The head of a camera robot must turn 181 degrees each way from straight ahead and then stop dead, to save its wires. A lug on the head's acetal gear, 14.0 to 16.2 mm from the axis, 16 degrees wide and 1 mm high, starts opposite the middle of a curved slot in the fixed ABS deck; the slot runs from 13.7 to 16.5 mm radius over 66 degrees, and its end walls stand from 1.4 to 2.7 mm above the gear's face, where a PTFE washer closes it. Design the loose piece that travels in this slot between lug and end wall, for a twist of 0.25 N m by hand, 60,000 a year, without grease.

The angles settle the length. With a half width of h degrees, the slider's middle can travel 33 - h from the slot's middle, and the lug stops 8 + h behind it. For the lug to end 1 degree past the middle, 33 - h - 8 - h = 1, so h = 12. The slider spans 24 degrees, about 6.3 mm.

It is a plain curved block from 13.825 to 16.375 mm radius, with 0.125 mm of play at each wall. At 2.4 mm high it reaches from the lug up to the slot's end walls, with 0.3 mm of play between gear and washer.

The twist gives 0.25 N m / 15.1 mm = 17 N. On the lug's 2.2 x 0.9 mm of contact that is 8 MPa, and less on the end wall.

I mould it in acetal, which slides dry on the deck and the washer. The gear is acetal too, and that pair wears and squeaks when it runs dry under load. Here the gear slides under nothing but the slider's own weight, less than 0.1 g; once the lug pushes, the two move together. It has no hole, hook or screw: the gear and the washer shut it in.

The model, in build123d:

```python
"""Stop slider."""

import functools
import math
from build123d import *

FAR = 200  # longer than any piece
PLAY = 0.25  # on the diameter of a moulded bearing
END_PLAY = 0.3  # along a wheel or a bearing
DECK_Z = 34.3
GEAR_W = 3
GEAR_Z = 28.6
STOP_WAY = (13.7, 16.5)
SLIDER_HALF = 12
GEAR_TOP = GEAR_Z + GEAR_W


def polar(r, degrees):
    return r * math.cos(math.radians(degrees)), r * math.sin(math.radians(degrees))


def outline(*corners, mode=Mode.ADD):
    """A polygon in the sketch at hand."""
    turn = sum(a[0] * b[1] - a[1] * b[0] for a, b in zip(corners, corners[1:] + corners[:1]))
    Polygon(*(corners if turn > 0 else corners[::-1]), align=None, mode=mode)


def stop_sector(z, middle, half, play=0):
    """A part of the stop's way round the pan axis, half degrees to each side of an angle; narrower by play on each side."""
    with BuildSketch(Plane.XY.offset(z)) as sector:
        Circle(STOP_WAY[1] - play)
        Circle(STOP_WAY[0] + play, mode=Mode.SUBTRACT)
        if half < 90:
            outline((0, 0), polar(FAR, middle - half), polar(FAR, middle + half), mode=Mode.INTERSECT)
    return sector.sketch


@functools.cache
def make_stop_slider():
    """The gear's lug pushes it to either end of its slot in the deck: so the head makes a whole turn, and no more.."""
    with BuildPart() as slider:
        extrude(stop_sector(0, -90, SLIDER_HALF, PLAY / 2), DECK_Z - END_PLAY - GEAR_TOP)
    return slider.part


result = make_stop_slider()
```
